The uppermost plate of a harvester head's frame holds the top ends of two knife pins and carries a bolted, fixed delimbing knife.

Positions are from the middle of the stem bed, x to the right and y to the rear:
- knife pins of 40 mm at (±175, 70), each pushing sideways with 30 kN when a branch hits;
- two M10 keeper screws behind each pin, at y = 99 and 22 mm to either side of its centre;
- the fixed knife's four M16 bolts at (±95, 62) and (±95, 118), which reach 17 mm below its base;
- a branch presses that knife down with 36.5 kN at y = 6; an upright bed plate at y = 10 to 20 stands below, and a wall at y = 115 to 125, out to x = ±105;
- the back wall at y = 350 to 358, with open slots 60 mm wide at x = ±200;
- side gussets with outer faces at x = ±262.

Stems run past the front edge. Quantity: 300 a year.

The M16 bolts decide the thickness. They reach 17 mm down, so a 20 mm plate gives them a full diameter of thread without nuts, for which the wall below leaves no room at the rear pair. The pins load it little: 30,000 / (40 × 20) = 38 MPa.

The plate is laser-cut S355, 524 mm wide, flush with the side gussets. Its front edge lies at y = 0 in the middle, over the bed plate, so the branch load goes straight down into that and hardly bends the deck. Beside the stem two horns reach forward.

Tenons 60 mm wide locate it in the back wall's slots. The pin holes are bored in line with the deck below after welding, and the keeper screws' threads are tapped then too. The M16 threads are tapped before, in the loose plate: once welded, the rear pair ends on the wall, where a tap can't run out. That wall's weld stops at x = ±80, 7 mm short of these holes. A window of 300 × 110 mm behind the pins takes out 5 kg; its 40 mm corners keep stress low.

The part in OpenSCAD (millimetres):

```openscad
// Top deck.

$fn = 360;
eps = 0.1;

SIDES = [-1, 1];
DECK_T = 20;
BACK_Y = 350;
BACK_T = 8;
REAR_Y = BACK_Y + BACK_T;
TOP_DECK_X = 262;
TENON_X = 200;  // the decks are tenoned into the back wall
TENON_W = 60;
SMALL_PIN = 40;
KEEPER_W = 32;
KEEPER_PITCH = 44;
KEEPER_BITE = 7;
UPPER_PIVOT = [175, 70];
TOP_BOLTS = [for (x = [-95, 95], y = [62, 118]) [x, y]];
M10 = 10;
M16 = 16;
TOP_DECK_SIDE = [[90, 0, 200], [228, -48, 25], [TOP_DECK_X, 10, 40], [TOP_DECK_X, BACK_Y]];
TOP_DECK_WINDOW = [300, 110, 40, [[0, 245]]];  // width, height, radius, points

function polar(radius, angle, about = [0, 0]) =
    about + radius * [cos(angle), sin(angle)];

function mirrored(p) = [for (i = [0 : len(p) - 1]) i == 0 ? -p[i] : p[i]];

// The points and their mirror images across x = 0, in the order of an outline.
function both(points) = concat(
    points,
    [for (i = [len(points) - 1 : -1 : 0]) if (points[i][0] != 0) mirrored(points[i])]
);

function xy(p) = [p[0], p[1]];
function unit(v) = v / norm(v);

// The arc of radius r that rounds corner p between its neighbours a and b.
function corner_arc(a, p, b, r) =
    let (
        u = unit(a - p),
        v = unit(b - p),
        half = acos(u * v) / 2,
        centre = p + unit(u + v) * r / sin(half),
        from = p + u * r / tan(half) - centre,
        start = atan2(from[1], from[0]),
        sweep = (cross(-u, v) > 0 ? 1 : -1) * (180 - 2 * half),
        steps = ceil($fn * abs(sweep) / 360)
    )
    [for (i = [0 : steps]) polar(r, start + sweep * i / steps, centre)];

// A profile through corners [x, y] or [x, y, radius].
module outline(points) {
    n = len(points);
    polygon([
        for (i = [0 : n - 1])
            let (p = points[i])
            each len(p) > 2
                ? corner_arc(xy(points[(i + n - 1) % n]), xy(p), xy(points[(i + 1) % n]), p[2])
                : [p]
    ]);
}

// Through holes along z.
module bore_through(d, points) {
    for (p = points)
        translate([p[0], p[1], -eps])
            cylinder(d = d, h = DECK_T + 2 * eps);
}

// Round-cornered openings along z.
module windows(width, height, radius, points) {
    for (p = points)
        translate([p[0], p[1], -eps])
            linear_extrude(DECK_T + 2 * eps)
                offset(r = radius)
                    square([width - 2 * radius, height - 2 * radius], center = true);
}

function keeper_screws(pin, about = [0, 0], angle = 0) =
    let (middle = polar(pin / 2 - KEEPER_BITE + KEEPER_W / 2, angle, about))
    [for (s = SIDES) polar(KEEPER_PITCH / 2, angle + 90 * s, middle)];

function tenons() = [
    [TENON_X + TENON_W / 2, BACK_Y],
    [TENON_X + TENON_W / 2, REAR_Y],
    [TENON_X - TENON_W / 2, REAR_Y],
    [TENON_X - TENON_W / 2, BACK_Y]
];

module deck() {
    difference() {
        linear_extrude(DECK_T)
            outline(both(concat(TOP_DECK_SIDE, tenons())));
        bore_through(SMALL_PIN, both([UPPER_PIVOT]));
        bore_through(M10, both(keeper_screws(SMALL_PIN, UPPER_PIVOT, 90)));
        bore_through(M16, TOP_BOLTS);
        windows(TOP_DECK_WINDOW[0], TOP_DECK_WINDOW[1], TOP_DECK_WINDOW[2], TOP_DECK_WINDOW[3]);
    }
}

deck();
```
